- Drives one piston of a twin-piston pump through a roller; 1,200 a year.
- Motion: 5 mm forward over 210° of shaft and back over 150°, each at steady speed between 30° ramps. A partner cam half a turn away fills the gaps, so the law is fixed.
- Roller: 16 mm diameter, running face 11 wide, mean distance between its axis and the shaft's 27 mm.
- Shaft: 9.97 mm, with a flat 0.5 deep and 6 long, centred 9 mm inboard of the roller's mid-plane.
- Phase, seen from the outboard end: flat at 12 o'clock, roller at 9 o'clock, piston at mid delivery. The shaft turns anticlockwise.
- A side plate stands 7 mm outboard of the roller's mid-plane.
- Load on the roller: up to 450 N, at speeds up to 155 rpm.

The motion law gives the outline directly: the path of the roller's centre, offset inwards by its 8 mm radius. The cam's radius runs from 16.5 to 21.5 mm.

The lobe is 10 mm wide, a little less than the roller's face, and stops 2 mm short of the side plate. At 45 N per mm of width, on a surface curved to about 17 mm at its sharpest, the contact stress is about 550 MPa. Case-hardened 16MnCr5 carries that with a wide margin against wear.

I turn the blank from bar and mill the profile. The lobe is case hardened, and the bore is ground afterwards so that it fits the shaft true.

A hub 22 mm across and 8 long sits inboard. Its M4 set screw bears on the shaft's flat, which fixes the phase without a key. The hub is kept out of the hardening so that its thread stays tough. Its 6 mm wall takes the whole length of a short set screw.

The part in build123d (millimetres):

```python
"""Right cam. z = 0 is the hub's inboard end and +z points outboard; the roller's mid-plane is z = 13, and the shaft's flat faces +y."""

from math import radians
from build123d import *

GAUGE = 2
THROW = 2.5
DELIVERY, RAMP, CAM_PITCH, CAM_W, CAM_HUB = 210, 30, 27, 10, 22  # degrees of delivery and of overlap; the roller's mean distance from the shaft
ROLLER = (5, 8, 16, 12)
SHAFT = 10
COLLAR = 8
CUT = Mode.SUBTRACT


def turned(steps, mode=Mode.ADD):
    """Revolves (diameter, z) steps about z at each current location."""
    points = [(0, 0, steps[0][1]), *[(d / 2, 0, z) for d, z in steps if d], (0, 0, steps[-1][1])]
    add(Solid.revolve(Face(Wire.make_polygon(points)), 360, Axis.Z), mode=mode)


def barrel(d, z0, z1, mode=Mode.ADD):
    turned([(d, z0), (d, z1)], mode)


def facing(at, way):
    return Plane(at, z_dir=way).location


def holes(d, places, way=(0, 0, 1), depth=GAUGE):
    """Plain holes from each place along way."""
    with Locations([facing(at, way) for at in places]):
        barrel(d, 0, depth, CUT)


def lift(angle):
    """A piston's place, from mid stroke, and its speed a degree. Speed ramps up, holds and ramps down; one piston ramps up while the other ramps down, so their sum is steady."""
    angle %= 360
    sign, span, at = (1, DELIVERY, angle) if angle < DELIVERY else (-1, 360 - DELIVERY, angle - DELIVERY)
    speed, near = 2 * THROW / (span - RAMP), min(at, span - at)
    gone = speed * (near - RAMP / 2 if near > RAMP else near ** 2 / (2 * RAMP))
    return sign * (gone - THROW if at < span / 2 else THROW - gone), sign * speed * min(1, near / RAMP)


def cam_point(hand, angle, off=0):
    """A point that lies off outside the cam. The roller stands at -x; the right cam (hand 1) is at mid delivery there, the left one, which faces it, at mid suction."""
    place, speed = lift(DELIVERY / 2 + 90 * (1 - hand) + hand * (180 - angle))
    out, along = Vector(1, 0).rotate(Axis.Z, angle), Vector(0, 1).rotate(Axis.Z, angle)
    normal = (out * (CAM_PITCH + place) + along * hand * speed / radians(1)).normalized()
    return out * (CAM_PITCH + place) + normal * (off - ROLLER[2] / 2)


hand = 1

with BuildPart() as body:
    barrel(CAM_HUB, 0, COLLAR)
    with BuildSketch(Plane.XY.offset(COLLAR)):
        with BuildLine():
            Spline([cam_point(hand, angle) for angle in range(0, 360, 5)], periodic=True)
        make_face()
    extrude(amount=CAM_W)
    barrel(SHAFT, 0, COLLAR + CAM_W, CUT)
    holes(4, [(0, 0, COLLAR / 2)], (0, 1, 0), CAM_HUB)

result = body.part
```
